Lead hot slag off the end of a laser cutting machine's bed into a scrap bin. Measure x from the bed's end face, positive toward the bin, and z from the bed's top.

1. Cover the last 100 mm of the 390 mm gap between the bed's two beams.
2. The bed offers four M6 threads, at x = -100 and -45, 224 mm to each side of the middle. The beams' outer faces lie 345 mm to each side.
3. The bin's near wall lies at x = 12 to 14, with its rim at z = -67; its guide leaves the bin 3 mm of play toward the bed and away from it. The bin rolls out sideways, so keep 5 mm above the rim.
4. The laser beam falls at x = 40. Stay 15 mm away from it.
5. Sparks and slag fall on it all day; it must come off for cleaning.
6. 120 a year.

One folded sheet does it: a flat that lies on the bed and a lip that drops toward the bin's mouth. It is 2 mm DC01, laser cut with its four 6.6 mm holes and bent once, so no seam catches slag.

The flat is 124 mm long and passes the end face by 4 mm, so the lip hangs free of it. At 650 mm wide it bridges the gap, rests on both beams and stays 20 mm inside their outer faces.

The lip drops 56 mm and leans out 15 mm. Its tip ends at x = 19 to 21, 5 mm inside the bin's wall when the bin stands in the middle of its play, 11 mm above the rim and 19 mm short of the beam. With the bin 3 mm farther out, the wall lies at x = 15 to 17 and the tip is still 2 mm inside it. A lip that leaned out only 10 mm would end at x = 14 to 16, over that rim, and hot slag could drop outside.

The lip is steep enough for slag to slide off. The flat is level, so what lands there stays until it is brushed into the bin.

Four screws release it for cleaning.

The model, in CadQuery:

```python
"""Slag chute. x = 0 on its rear edge, 120 mm behind the bed's end face; z = 0 on the bed's top."""

import math
import cadquery as cq

SHEET = 2  # thickness; the bend has an inside radius of one thickness
CLEAR = {3: 3.4, 4: 4.5, 5: 5.5, 6: 6.6, 8: 9, 10: 11, 12: 13.5, 16: 17.5}  # ISO 273 medium
DECK_SCREW_Y = 224
CHUTE_W = 650
CHUTE_FLAT = 124
CHUTE_LIP = 15  # ends inside the bin's wall over the whole of the bin's play
CHUTE_DROP = 56

CHUTE_HOLES_X = (20, 75)

bend = math.atan2(CHUTE_DROP, CHUTE_LIP)
outer_x = CHUTE_FLAT + SHEET * math.tan(bend / 2)

chute = (
    cq.Workplane("XZ")
    .polyline([
        (0, 0),
        (CHUTE_FLAT, 0),
        (CHUTE_FLAT + CHUTE_LIP, -CHUTE_DROP),
        (CHUTE_FLAT + CHUTE_LIP + SHEET * math.sin(bend), -CHUTE_DROP + SHEET * math.cos(bend)),
        (outer_x, SHEET),
        (0, SHEET),
    ])
    .close()
    .extrude(CHUTE_W / 2, both=True)
)

# Inside and outside of the bend
chute = chute.edges("|Y").edges(cq.selectors.NearestToPointSelector((CHUTE_FLAT, 0, 0))).fillet(SHEET)
chute = chute.edges("|Y").edges(cq.selectors.NearestToPointSelector((outer_x, 0, SHEET))).fillet(2 * SHEET)

chute = (
    chute.copyWorkplane(cq.Workplane("XY", origin=(0, 0, SHEET)))
    .pushPoints([(x, y) for x in CHUTE_HOLES_X for y in (-DECK_SCREW_Y, DECK_SCREW_Y)])
    .hole(CLEAR[6])
)

result = chute
```
